Design the piece that closes the outer end of a jib's trolley track and stops the trolley there. The steel track is 70 × 105 mm outside with 4 mm walls, bent to 4 mm inside radius, and has a slot underneath. The trolley carries a 20 mm rubber buffer on the centre plane, 23 mm below the roof's inner face; it must be stopped with its tip 30 mm inside the track's end. At that point the wheels reach to 41 mm from the end. Two M8 × 20 bolts come down through the roof, 16 mm either side of the centre and 15 mm from the end. A loaded trolley arriving at 0.5 m/s pushes with about 0.5 kN as its load swings on. The piece is removed for trolley service. Yearly need: 150.

The load is only 0.5 kN, so 6061-T6 is ample. At 150 a year I mill cover and stop from one block, which saves a joint between them.

The cover is 74 × 109 × 8 mm and stands 2 mm proud of the track all round, hiding the sawn or cut edge. Its corners have a 10 mm radius.

The stop reaches 30 mm into the track, exactly where the buffer must halt, and ends 11 mm short of the wheels. It is 45 mm deep from the roof; the buffer covers 13 to 33 mm of that. At 52 mm wide it stays on the flat part of the roof and clears the inside bends by 1 mm a side.

The stop's top lies against the roof, so the two bolts clamp it directly. Their M8 holes have 19 mm of thread for 16 mm of bolt.

The part in CadQuery (millimetres):

```python
"""End cap. The origin is at mid-height of the track's end; y points up to the roof, z into the track."""

import cadquery as cq

TRACK_W = 70
TRACK_H = 105
TRACK_T = 4
CAP_T, CAP_OVER = 8, 2
STOP_W, STOP_H, STOP_L, STOP_SCREW_Y = 52, 45, 30, 16  # the trolley's stops inside the track
M8 = (8, 6.8)  # thread and tapping drill diameters


def tapped(point, thread, deep, depth):
    """The cutter for a tapped hole that runs down (-y) from point, with the drill's conical tip."""
    d, drill = thread
    return (
        cq.Workplane("XY", origin=point)
        .polyline([
            (0, 0),
            (d / 2, 0),
            (d / 2, -deep),
            (drill / 2, -deep),
            (drill / 2, -depth),
            (0, -depth - 0.3 * drill),
        ])
        .close()
        .revolve(360, (0, 0, 0), (0, 1, 0))
    )


cap = (
    cq.Workplane("XY")
    .rect(TRACK_W + 2 * CAP_OVER, TRACK_H + 2 * CAP_OVER)
    .extrude(-CAP_T)
    .edges("|Z")
    .fillet(10)
)

# the buffer's stop, drawn up to the track's roof
stop = (
    cq.Workplane("XY")
    .center(0, TRACK_H / 2 - TRACK_T - STOP_H / 2)
    .rect(STOP_W, STOP_H)
    .extrude(STOP_L)
    .edges("|Z")
    .fillet(3)
)

result = cap.union(stop)
for side in (1, -1):
    result = result.cut(tapped((side * STOP_SCREW_Y, TRACK_H / 2 - TRACK_T, STOP_L / 2), M8, 19, 24))
```
